A welding station's supply box stands by itself outside the safety fence, and this upright carries it. It is welded onto a foot plate whose top is 10 mm above the floor. A back plate, 300 mm wide and reaching from 950 to 1,450 mm above the floor, is welded to its front. The box weighs 10 kg, and its screws enter from behind, 120 mm to each side of the centre line, where a hex key must reach them. Someone may lean on the box with 300 N at 1.4 m. It stands indoors; 20 are needed a year.

The weight is trivial, so the person leaning on the box decides the section. I take square hollow section in S355, 80 x 80 x 5 mm. At the foot 300 N × 1.4 m gives 420 N m, and with a section modulus of about 34,000 mm³ that is 12 MPa. The top moves about 1 mm, so the switch feels firm to the hand.

A flat side gives the back plate a straight seat and two long weld lines. At 80 mm wide the post leaves 80 mm from its side to each screw's centre, enough for a key.

It is sawn square to 1,400 mm and has no holes. Its top ends 1,410 mm above the floor, so it backs the plate over 460 of its 500 mm and stays hidden behind it.

The part in OpenSCAD (millimetres):

```openscad
// Stand post.

$fn = 96;

eps = 0.01;

STAND_TUBE = [80, 80, 5, 8];
STAND_POST = 1400;

module rounded_rectangle(width, height, corner) {
    offset(r = corner)
        square([width - 2 * corner, height - 2 * corner], center = true);
}

// A hollow section along z about its middle, its ends square.
module hollow_bar(section, length) {
    width = section[0];
    height = section[1];
    wall = section[2];
    corner = section[3];
    linear_extrude(height = length, center = true)
        difference() {
            rounded_rectangle(width, height, corner);
            rounded_rectangle(width - 2 * wall, height - 2 * wall, corner - wall);
        }
}

hollow_bar(STAND_TUBE, STAND_POST);
```
